Customers bolt equipment to the steel deck of a watertight robot, or screw in eyes to lift it. Each fixing point needs one of these parts.

- Takes an M10 bolt from above, with at least 15 mm of thread.
- The deck is 5 mm mild steel with an 18.3 mm hole at each point. Nothing may stand above its upper face.
- Water must not pass through the fixing, with or without a bolt.
- Below the deck, 35 mm is free. A rail begins 20 mm from the hole's centre.
- Worst pull: 1.5 kN upward, when two of the lifting eyes carry the unladen 310 kg vehicle.
- Outdoor use, with mud and hose water.
- Yearly need: 480.

A blind thread keeps water out without a seal, but it needs more depth than the 5 mm deck has. The boss therefore hangs below it: an 18 mm neck fills the deck's hole flush, and a 24 mm body reaches 21 mm further down.

The step between them bears on the underside of the deck. An upward pull presses it against the plate instead of hanging on the weld: 1.5 kN over about 150 mm² is 10 MPa. A weld all round from below seals the joint and leaves the top flat. The body ends 8 mm from the rail, which leaves room for that weld.

The M10 thread is 17 mm deep, and about 3.4 mm of solid steel remains under the drill point. S355 welds readily to the deck. The shape is round throughout, so it is turned from bar.

CAD program (CadQuery, mm):

```python
"""Deck boss."""

import cadquery as cq

PITCH = {3: 0.5, 4: 0.7, 5: 0.8, 6: 1.0, 8: 1.25, 10: 1.5, 12: 1.75, 16: 2.0}
TAP_DRILL = {3: 2.5, 4: 3.3, 5: 4.2, 6: 5.0, 8: 6.8, 10: 8.5, 12: 10.2, 16: 14.0}
DRILL_POINT = 0.3  # height of a 118 degree point over the drill's diameter
DECK_T = 5
DECK_BOSS_D = 18
BOSS_TAP_DEPTH = 17
FLANGE_D = 24
FLANGE_T = 21
EDGE = 0.5


def drill_depth(size, depth):
    """How deep the tap drill goes for a blind thread."""
    return depth + 2 * PITCH[size]


def tapped(size, depth):
    """The room of a blind tapped hole, from z = 0 down."""
    core, bottom = TAP_DRILL[size], drill_depth(size, depth)
    points = [(0, 0), (size / 2, 0), (size / 2, -depth), (core / 2, -depth), (core / 2, -bottom), (0, -bottom - DRILL_POINT * core)]
    return cq.Workplane("XZ").polyline(points).close().revolve(360, (0, 0, 0), (0, 1, 0))


spigot = cq.Workplane("XY").circle(DECK_BOSS_D / 2).extrude(DECK_T).faces(">Z").edges().chamfer(EDGE)

boss = (
    cq.Workplane("XY")
    .circle(FLANGE_D / 2)
    .extrude(-FLANGE_T)
    .faces("|Z")
    .edges()
    .chamfer(EDGE)
    .union(spigot)
    .cut(tapped(10, BOSS_TAP_DEPTH).translate((0, 0, DECK_T)))
)

result = boss
```
